- Closes the front and top of a robot's shoulder box and carries the electronics on its front. One a year, indoors, often taken off.
- Datum: shoulder axis, mid-width.
- Box: two cheeks, 170 mm over their outsides, with front edges 68 mm ahead and top edges 108 mm up, and 8.5 mm corner radii. M4 threads lie at 79 mm either side: in front 40 mm below and 58 above, on top 55 mm behind. The box ends 70 mm below the axis and 70 mm behind it.
- A column below the box has its front face 64 mm ahead.
- Junction box, open at its back: 136 x 112 mm, centred 48 mm below the axis, with screws at 60 and 48 mm from its centre.
- Circuit board in it: 100 x 60 mm, centred 55 mm below, with holes at 45 and 25 mm.
- Display behind the front: 94 x 37 mm, centred 31 mm above.
- Seven leads of up to 5 mm pass from junction box to shoulder.

Front and top meet at one straight edge, so a single laser-cut blank of 2 mm 5052, folded once, covers both and lifts off whole. The fold's 8 mm inner radius follows the cheeks' corners. Holes of 4.5 mm for the M4 screws take up the fold's error.

The junction box reaches 34 mm below the shoulder box. Rather than add a second plate, I run the front on as a tongue, 136 mm wide, which closes the junction box's back and passes 4 mm ahead of the column.

The display looks through a 94 x 37 mm window. Four 4.2 mm holes take pressed-in standoffs for the board, so none of its screws has a head inside the shoulder. The leads share one 26 mm hole with room for a grommet. It lies just above the board and still inside the junction box, so no lead shows. Paint covers the sheet.

CAD program (build123d, mm):

```python
"""Hood. Front and top of the shoulder box; a tongue below closes the junction box."""

from types import SimpleNamespace
from build123d import *

Y = Vector(0, 1, 0)
Z = Vector(0, 0, 1)
DOWN = (Align.CENTER, Align.CENTER, Align.MAX)
SIDES = (-1, 1)


def grid(xs, ys, zs):
    """Every point with one of these x, y and z."""
    return [(x, y, z) for x in xs for y in ys for z in zs]


def both(value):
    return (-value, value)


CLEAR = {2.5: 2.9, 3: 3.4, 4: 4.5, 5: 5.5, 6: 6.6, 8: 9.0}
HUB_HOLES = grid(both(45), both(25), [0])
CLINCH_D = 4.2
SHOULDER_Z = 275
WAIST_PLATE = SimpleNamespace(w=134, r=27, z=55, t=16)
COLUMN = SimpleNamespace(w=128, r=24, z=WAIST_PLATE.z + WAIST_PLATE.t, h=134)
WALL, BOX_IN, BOX_HALF, BOX_TOP, BOX_R = 12, 73, 68, 108, 8  # the shoulder box, from the shoulder axis
BOX_OUT, BOX_FOOT = BOX_IN + WALL, COLUMN.z + COLUMN.h - SHOULDER_Z
COVER_T, COVER_X, COVER_ZS, HOOD_TOP_Y = 2, BOX_IN + WALL / 2, (-40, 58), 55
WINDOW, WINDOW_Z = (94, 37), 31
JUNCTION = SimpleNamespace(w=136, h=112, deep=52, z=-48)
JUNCTION_SCREWS = [(x, z) for x in both(60) for z in both(48)]
HUB_BOARD_Z, HOOD_PORT, PORT_D = -55, (-42, -11), 26


def mouths(points, out):
    return Locations(*[Location(Plane(p, z_dir=out)) for p in points])


def drilled(points, out, d, depth):
    """Plain holes or round pockets that open toward out."""
    with mouths(points, out):
        Cylinder(d / 2, depth, align=DOWN, mode=Mode.SUBTRACT)


def block(xs, ys, zs, mode=Mode.ADD):
    with Locations((min(xs), min(ys), min(zs))):
        Box(*(abs(b - a) for a, b in (xs, ys, zs)), align=Align.MIN, mode=mode)


def outline(plane, *corners):
    """A closed sketch through corners (u, v) or (u, v, radius)."""
    with BuildSketch(plane) as sketch:
        Polygon(*[c[:2] for c in corners], align=None)
        for u, v, *radius in corners:
            if radius:
                fillet(sketch.vertices().sort_by_distance((u, v, 0))[0], radius[0])
    return sketch.sketch


def cover_screws(y):
    return grid(both(COVER_X), [y], COVER_ZS)


def junction_screws(y):
    return [(x, y, JUNCTION.z + z) for x, z in JUNCTION_SCREWS]


front, t, low = -BOX_HALF - COVER_T, COVER_T, JUNCTION.z - JUNCTION.h / 2
w, h = WINDOW[0] / 2, WINDOW[1] / 2
with BuildPart() as hood:
    extrude(outline(Plane.YZ, (front, low), (front + t, low), (front + t, BOX_TOP, BOX_R), (BOX_HALF + t, BOX_TOP), (BOX_HALF + t, BOX_TOP + t), (front, BOX_TOP + t, BOX_R + t)), BOX_OUT, both=True)
    for side in SIDES:
        block((side * JUNCTION.w / 2, side * BOX_OUT), (front, 0), (low, BOX_FOOT), Mode.SUBTRACT)
    extrude(outline(Plane.XZ, (-w, WINDOW_Z - h, 2), (w, WINDOW_Z - h, 2), (w, WINDOW_Z + h, 2), (-w, WINDOW_Z + h, 2)), -front, mode=Mode.SUBTRACT)
    drilled(cover_screws(front), -Y, CLEAR[4], t)
    drilled(grid(both(COVER_X), [HOOD_TOP_Y], [BOX_TOP + t]), Z, CLEAR[4], t)
    drilled(junction_screws(front), -Y, CLEAR[3], t)
    drilled([(x, front, HUB_BOARD_Z + y) for x, y, _ in HUB_HOLES], -Y, CLINCH_D, t)
    drilled([(HOOD_PORT[0], front, HOOD_PORT[1])], -Y, PORT_D, t)

result = hood.part
```
